A reel of diamond wire stands upright on a driven spindle. This part sits on the spindle's nose and carries the reel.

- Datum: the level where the nose's cone (taper 1:2.5, narrowing upward) is 160 mm across. The nose ends 22 mm above it.
- A 10 mm radial pin in the nose, its axis 10 mm above datum, reaches a radius of 84 mm.
- The reel stands 40 mm above datum. It has a 140 mm bore and a 230 mm flange, weighs 26 kg empty and is lowered on by hand.
- A 24 mm bar from the nose clamps reel and turntable from above.
- Peak torque is 47.7 N m, at up to 3,000 rpm. Friction under the reel passes it on.
- The spindle's collar turns 2 mm below datum. The fixed bearing housing, 190 mm across, begins 3 mm below; coolant dripping from the reel must not fall on it.
- Make 80 a year.

At 3,000 rpm the reel must sit square and central, so the part is turned from C45, blackened and balanced. The socket and rim come first, then the reel's pilot.

The conical socket is 25 mm deep. The nose reaches 22 mm into it, so the cone seats before the nose can touch bottom. A slot 10.2 mm wide takes the pin, which carries 47.7 / 0.081 = 590 N at peak torque.

The reel stands on a flat 230 mm face, as wide as its flange. At a friction of 0.15 and a mean radius of 93 mm, the bar must press with 47.7 / (0.15 x 0.093) = 3.4 kN to keep the reel from slipping.

The pilot measures 139.9 mm over 5 mm, then tapers to 134 mm over another 10 mm, which guides the heavy reel on.

Below the face, the rim narrows to 200 mm at the underside. That still overhangs the housing by 5 mm all round, so drips fall clear of it.

The part in OpenSCAD (millimetres):

```openscad
// Turntable, drawn upside down: z points down to the spindle, and the datum lies at z = 200.

$fn = 240;

CORE_BORE = 150;
ROLLER_END = 200;
CONE_D = 160;
CONE_TAPER = 0.4;
ROLLER_PIN = 10;
ROLLER_PIN_Z = 190;
ROLLER_PIN_R = [59, 84];
BAR_HOLE = 25;
REEL_SEAT = 160;
REEL_D = 230;
REEL_BORE = 140;
CHAMFER = 1;
ROOT_RADIUS = 1;
eps = 0.01;

// Diameter on the cone of the spindle noses.
function cone_d(z) = CONE_D + (z - ROLLER_END) * CONE_TAPER;

CONE_ROOT = ROLLER_END - (CONE_D - CORE_BORE) / CONE_TAPER;

// Fillet between the cone and the floor at its root, from the floor to the cone.
function root_fillet(r, steps = 12) =
    let (
        slope = CONE_TAPER / 2,
        lean = atan(slope),
        x = cone_d(CONE_ROOT + r) / 2 - r / cos(lean),
        z = CONE_ROOT + r
    )
    [for (i = [0 : steps])
        let (a = -90 + (90 - lean) * i / steps)
        [x + r * cos(a), z + r * sin(a)]];

// Takes the driving pin of the spindle's nose.
module pin_slot() {
    width = ROLLER_PIN + 0.2;
    end = ROLLER_PIN_R[1] + 5;
    floor_z = ROLLER_PIN_Z - 7;
    radius = 4.5;
    start = CORE_BORE / 2 - width;

    translate([start, -width / 2, floor_z])
        linear_extrude(ROLLER_END - floor_z + eps)
            offset(r = radius)
                translate([radius, radius])
                    square([end - start - 2 * radius, width - 2 * radius]);
}

module body() {
    rotate_extrude()
        polygon(concat(
            [
                [cone_d(ROLLER_END) / 2, ROLLER_END],
                [200 / 2, ROLLER_END],
                [REEL_D / 2, CONE_ROOT],
                [REEL_D / 2, REEL_SEAT + CHAMFER],
                [REEL_D / 2 - CHAMFER, REEL_SEAT],
                [(REEL_BORE - 0.1) / 2, REEL_SEAT],
                [(REEL_BORE - 0.1) / 2, REEL_SEAT - 5],
                [(REEL_BORE - 6) / 2, REEL_SEAT - 15],
                [BAR_HOLE / 2, REEL_SEAT - 15],
                [BAR_HOLE / 2, CONE_ROOT]
            ],
            root_fillet(ROOT_RADIUS)
        ));
}

difference() {
    body();
    pin_slot();
}
```
